The raised deck has a notch in its near edge for the stacking tower, and this beam closes the notch's inner side. Datum: the tower's centre on the floor; y points toward the deck.

The tower's posts, and the tie that lies across their tops at your beam's height, end at y = 1,500 and mustn't be touched. The notch's side joists present flat webs at x = ±1,000. The deck's steel is 100 mm high with its top at z = 2,106, and 4 mm floor sheet lies on it. Three joists butt against your beam from the deck side at y = 1,555, with webs at x = -375, 325 and 700.

It carries 5.2 kN of floor load, spread evenly, and 0.6 kN near each of x = ±350 from a machine's posts. All joints may be permanent. Thirty a year.

To stay level with its neighbours the beam is 100 mm high. I use cold-formed channel, 100 × 50 × 6 mm in S235, sawn square to 2,000 mm so that it fits between the two webs. Its back faces the tower at y = 1,505, 5 mm clear of the tie. Its flanges point to the deck and end at y = 1,555, exactly where the joists butt, and the upper one supports the floor sheet's edge.

Taken as freely supported at its ends, it sees 5.2 kN × 2 m / 8 = 1.3 kNm from the floor and 0.6 kN × 0.65 m = 0.39 kNm from the posts. With 33,300 mm³ that is 51 MPa. The floor load bends it by about 1.6 mm, which nobody feels underfoot. It needs no holes.

CAD program (FreeCAD, mm):

```python
"""Notch beam, drawn about its own middle: z runs along it, x points up, and y = 0 is its back, which lies at the brief's y = 1,505 with the flanges toward the deck."""

import FreeCAD as App
import Part
from FreeCAD import Vector

CHANNEL_100 = {"type": "channel", "w": 100, "h": 50, "wall": 6}
NOTCH_X = 1000


def bar(section, length):
    """A length of stock along z, centred on the origin."""
    w, h, wall = section["w"], section["h"], section["wall"]
    outer = Part.makeBox(w, h, length, Vector(-w / 2, 0, -length / 2))
    inner = Part.makeBox(w - 2 * wall, h, length, Vector(-w / 2 + wall, wall, -length / 2))
    return outer.cut(inner)


result = bar(CHANNEL_100, 2 * NOTCH_X)
Part.show(result)
```
